- Seals the plastic cable outlet of a small servo motor to the flat on its housing, against spray (IP65).
- Datum: middle of the outlet's front edge, y rearwards. The outlet is hollow: its foot is a 1.5 mm wall, 24 x 22.5 mm outside, with a solid pad about 6 mm wide from each screw to the side wall.
- The flat is 23.4 mm wide, narrowing to 22.7 mm at the rear. It crosses the seam between two housing parts at y = 10.5. Water in that seam must not reach the wires.
- Wires come up through a 5 mm hole at y = 15, 2.5 mm to one side of the middle. An earth tag, 4.4 mm across, sits at y = 16.5, 4 mm to the other side.
- Two M2 screws at (±6, 6.8) hold the outlet. Round them its 4.2 mm bosses stand on the housing and keep the foot 0.65 mm above it.
- 20,000 a year.

Two M2 screws near one end must close a joint in which the foot presses on about 165 mm². Solid rubber squeezed by a third would need something like 0.5 kN, a lot for two M2 screws in a plastic foot, and the outlet would tilt. Soft closed-cell foam, 1 mm thick, goes down to the 0.65 mm gap with little force, and the bosses set the squeeze.

The outline follows the foot, with 2 mm corners. One window, 17.8 mm wide from y = 12.1 to 19.4, frees both the wire hole and the earth tag. It begins 1.6 mm behind the seam, so foam covers the seam over the whole width. Sealant on both faces fills the seam's small step. Between the outlet's side walls nothing squeezes the foam over the seam, so there the sealant alone keeps the water from the wires. It must run unbroken along the 1.6 mm strip, and the gasket is pressed down by hand before the outlet goes on.

The screw holes are 4.6 mm, 0.2 mm clear of the bosses all round. The narrowest land, between screw hole and window, is 3.0 mm. Beside the window the foot squeezes a band only about 1 mm wide, because the flat ends short of the foot's edge; sealant bonds the rest of the land. A flat shape in thin foam is cut with a steel-rule die.

CAD program (build123d, mm):

```python
"""Small outlet gasket."""

import math
from types import SimpleNamespace
from build123d import *

GASKET = 1
GASKET_CORNER = 1
FOAM_HOLE = 4.6
S = SimpleNamespace(
    name="Small", stands=(-207.5, 6.5), turned=3,
    size=38, corner=2.5, plate=6, pilot=30, pilot_high=3, bolt_circle=45, bolt_hole=3.4,  # the servo flange of frame size 38
    frame_at=14, shield_at=63, cover_at=78, length=103,
    barrel=38, rail=24, rail_corner=1.2, blend=1.5,
    ties=[(9.3, 16.2), (-9.3, 16.2), (-9.3, -16.2), (9.3, -16.2)], tie=2.5, tie_hole=3, tie_notch=5.4, tie_seat=2.8,
    shaft=8, shaft_out=25, shoulder_at=-3.5, end_thread=(3, 7), key=None, key_angle=0, edge=0.5,
    seal=22, seal_face=-3, seal_floor=4.5,
    outlet=(24, 22.5, 13.2), outlet_at=52.5, outlet_roof=(9.5, 5), outlet_screw=(6, 6.8),  # roof: flat length, height at the rear
    hood=24, hood_foot=4.3, hood_tail=5.5, clamp_screw=7.5,
    warning=(12, 68.3, 0.8), nameplate=(21, 25),
    tie_length=65, web_hole=19.5, spigot=2.6, joint_ring=(1, 0.6, 1.3), cover_ring=(1, 0.7, 1.3),
    front="609", front_hub=None, hub_end=15.8, circlip=(1.2, 25.2, 1.3, 4.4, 2.6, 2, 5.2),  # DIN 472
    rear="696", rear_at=68.5, sleeve=17.5, sleeve_over=0.035, rear_hub=21, wave=(14.6, 12, 0.2, 1.1), preload=(1.7, 18), room=29.4, room_deep=11, ribs=0,
    stator=33, shrink=0.07, bore=19.6, stack=34, stack_at=21.3, tooth=2.5, tip=10.6, opening=1.2, slot_floor=14.5, weld_groove=(1.6, 0.15), tongue=(0.75, 0.8),
    liner=0.13, cuff=1.4, saddle=1.6, cheek=0.8, resin_at=16.3, coil_end=(12.3, 1.5, 0.4), wire=0.25, turns=72,
    board=(30.4, 16.5, 0.8), phase_pads=(9.7, 30, 1.15), core_wire=1.35, lead_hole=(-2.5, 67.5, 5), sleeve_lining=5, window=(12.1, 19.4), earth=(4, 69, 2, 4), ferrule_at=9.1,
    rotor=19, wrap=0.15, magnet=(6.3, 1.6), balance=1, collar=11.5, core_seat=10, core_over=0.03, core_groove=(3, 4.3), neck=8.5,
    cover_bore=33, cover_play=0.25, cover_wall=1.6, cover_screw=(2.5, 28), cover_screw_seat=22.3,
    rated=0.32, peak=0.95, rpm=5000, radial=69, axial=59, volts=84, amps=1.0,
)
PLUG_PITCH = 4.14
PLUG_RIM = 1.4
PLUG_BODY = 12.5
PLUG_LONG = 23.8
PLUG_SILO = 3.5
PLUG_RIB = (1, 1.8)  # width and height of the ribs along the underside of the two-row plugs


def square(half):
    return [(half, half), (-half, half), (-half, -half), (half, -half)]


def disc(d, z=0, at=((0, 0),)):
    with BuildSketch(Plane.XY.offset(z)) as sketch:
        with Locations(*at):
            Circle(d / 2)
    return sketch.sketch


def rounded(wide, high, radius, plane=Plane.XY, at=((0, 0),)):
    with BuildSketch(plane) as sketch:
        with Locations(*at):
            RectangleRounded(wide, high, radius)
    return sketch.sketch


def outlet_gasket_plan(m):
    """It is bedded in sealant on both faces, and its window keeps clear of the seam between frame and shield."""
    (wide, long, _), (start, end), (x, y) = m.outlet, m.window, m.outlet_screw
    return (wide, long, long / 2, 2 * GASKET_CORNER), (wide - 6.2, end - start, (start + end) / 2, GASKET_CORNER), [(x, y), (-x, y)], FOAM_HOLE


def gasket(rim, window, holes, hole):
    cut = lambda wide, long, middle, corner: rounded(wide, long, corner, at=[(0, middle)])
    with BuildPart() as part:
        extrude(cut(*rim), GASKET)
        extrude(cut(*window) if isinstance(window, tuple) else disc(window), GASKET, mode=Mode.SUBTRACT)
        extrude(disc(hole, 0, holes), GASKET, mode=Mode.SUBTRACT)
    return part.part


def lying_plug(x, y, heading, dip, roll, columns, rows):
    pose = Rot(0, 0, heading) * Rot(0, 90 + dip, 0) * Rot(0, 0, 90 + roll)
    half_x, half_y = (columns * PLUG_PITCH + PLUG_RIM) / 2, (rows * PLUG_PITCH + PLUG_RIM) / 2
    nose = (PLUG_PITCH + PLUG_RIM - PLUG_SILO) / 2
    corners = [(a * (half_x - cut - 0.5), b * (half_y - cut - 0.5), z) for a, b in square(1) for cut, z in ((0, PLUG_BODY), (nose, PLUG_LONG))]
    corners += [(a * (half_x - 0.48), 0.48 - half_y - PLUG_RIB[1], PLUG_BODY) for a in (1, -1) if rows == 2]
    return Pos(x, y, 0.5 * math.cos(math.radians(dip)) - min((pose * Pos(*c)).position.Z for c in corners)) * pose


S.power_plug, S.encoder_plug = lying_plug(-207, -93, 198, 15, -20, 2, 2), lying_plug(-220, -79.5, 160, 0, -90, 5, 3)

result = gasket(*outlet_gasket_plan(S))
```
